Two folding blades must be joined to a small outrunner motor that reaches 10,700 rpm. Datum: the motor's axis and the flat top of its bell; dimensions in mm.

- Bell: 18.4 diameter. Its 1.5 thick cap has two M1.4 threads at ±5.5 from the axis. The 1.5 shaft stands 2.0 above it.
- Cooling openings in the cap: four arcs, 3.2 wide, on a radius of 5.9, centred 60° to either side of the line of threads at both ends. Keep them open.
- Blades: root 6.8 diameter and 1.2 thick with a 3.4 bore, neck 6 wide, 53.5 from bore to tip. The tips sweep 118.
- Each blade swings freely 105° both ways from straight out and is stopped there. It should tip by no more than about 1°.
- Pull of each blade at full speed: 25 N (0.62 g, centred 32 from the axis).
- 400,000 a year.

A 118 mm sweep with 53.5 mm blades puts the pivots 5.5 mm from the axis, right over the bell's threads. So one screw through each pivot can hold both blade and hub.

The hub is a disc, 18 mm across and 1.1 mm thick, with two 3.2 mm pins. The pins are 1.3 mm high against a 1.2 mm root. That leaves 0.1 mm of end play, and a screw head 5.6 mm wide then limits the tipping to about 1°: 0.1 / (2.8 + 3.4) = 0.016 rad, or 0.9°. Each pin is bored 1.6 mm for the screw, which leaves 6 mm² of section: 25 / 6 = 4.2 MPa in shear. Glass-filled nylon carries that easily and keeps the pins stiff; injection moulding gives pins, bores and openings in one shot.

A rounded bar between the pins, 3.4 mm wide, meets the blades' necks at 105°. The disc repeats the cap's four openings, so air still reaches the winding.

The part in build123d (millimetres):

```python
"""Propeller hub."""

import math
from build123d import *

DRAFT = 1.0
FINE_DRAFT = 0.6  # default of boss(); the hub's pins and bores are straight
PLAY = 0.1
SIDES = (1, -1)
BELL_D = 18.4
SHAFT_D = 1.5
HUB_H = 1.1
BLADE_PIN_X = 5.5
BLADE_PIN_D = 3.2
BLADE_PIN_H = 1.3
BLADE = [
    (1.2, 3, -3, 0.6, 0.6, 0, 1.15, 1.1),
    (9.8, 3, -3, 0.6, 0.6, 0, 1.15, 1.1),
    (15, 4.6, -5.6, 0.9, -1.1, 0.35, 1.3, 0.4),
    (22, 5.6, -7.8, 0.8, -1.8, 0.55, 1.25, 0.3),
    (31, 5.6, -8, 1.05, -1.5, 0.6, 1.2, 0.3),
    (42, 4.8, -7, 1.35, -0.85, 0.55, 1.1, 0.3),
    (50.5, 3, -5, 1.55, 0.2, 0.3, 1, 0.3),
    (53.5, 0.4, -3, 1.3, 0.8, 0.05, 0.8, 0.3),
]
BLADE_SWING = 105
BLADE_STOP_R = 1.7


def lean(height, draft=DRAFT):
    return height * math.tan(math.radians(draft))


def turned(profile, at=(0, 0, 0), axis=(0, 0, 1)):
    """Points (radius, height) revolved about an axis."""
    return Solid.revolve(Face(Wire.make_polygon([(r, 0, h) for r, h in profile])), 360, Axis.Z).moved(Plane(at, z_dir=axis).location)


def boss(x, y, root, tip, d, lead_in=0.0, draft=FINE_DRAFT):
    """A round boss or core pin, d across at its tip and wider by the draft at its root."""
    high = abs(tip - root)
    end = [(d / 2, high - lead_in), (d / 2 - lead_in, high)] if lead_in else [(d / 2, high)]
    return turned([(0, 0), (d / 2 + lean(high, draft), 0), *end, (0, high)], (x, y, root), (0, 0, tip - root))


def bore(at, axis, d, depth, lead_in=0.25, draft=0.0):
    """A hole with a lead-in, from its mouth along the axis; d holds halfway down."""
    wide, narrow = d / 2 + lean(depth / 2, draft), d / 2 - lean(depth / 2, draft)
    mouth = [(wide + lead_in, 0), (wide, lead_in)] if lead_in else [(wide, 0)]
    return turned([(0, 0), *mouth, (narrow, depth), (0, depth)], at, axis)


def cooling_windows():
    """The openings in the bell's cap and in the propeller hub."""
    with BuildSketch() as windows:
        for angle in (60, 120, 240, 300):
            SlotArc(Edge.make_circle(5.9, start_angle=angle - 9, end_angle=angle + 9), 3.2)
    return windows.sketch


with BuildPart() as hub:
    with BuildSketch():
        Circle(BELL_D / 2 - 0.2)
        add(cooling_windows(), mode=Mode.SUBTRACT)
    extrude(amount=HUB_H)
    swing = math.radians(BLADE_SWING)
    reach = (BLADE[0][1] + BLADE_STOP_R + 0.02 - BLADE_PIN_X * math.sin(swing)) / math.cos(swing)
    with BuildSketch(Plane.XY.offset(HUB_H)):  # the bar between the pins stops the blades
        SlotCenterToCenter(2 * reach, 2 * BLADE_STOP_R, rotation=90)
    extrude(amount=BLADE_PIN_H)
    add([boss(side * BLADE_PIN_X, 0, HUB_H, HUB_H + BLADE_PIN_H, BLADE_PIN_D, 0.15, 0) for side in SIDES])
    add([bore((x, 0, 0), (0, 0, 1), SHAFT_D + PLAY, HUB_H + BLADE_PIN_H, 0.2) for x in (BLADE_PIN_X, 0, -BLADE_PIN_X)], mode=Mode.SUBTRACT)

result = hub.part
```
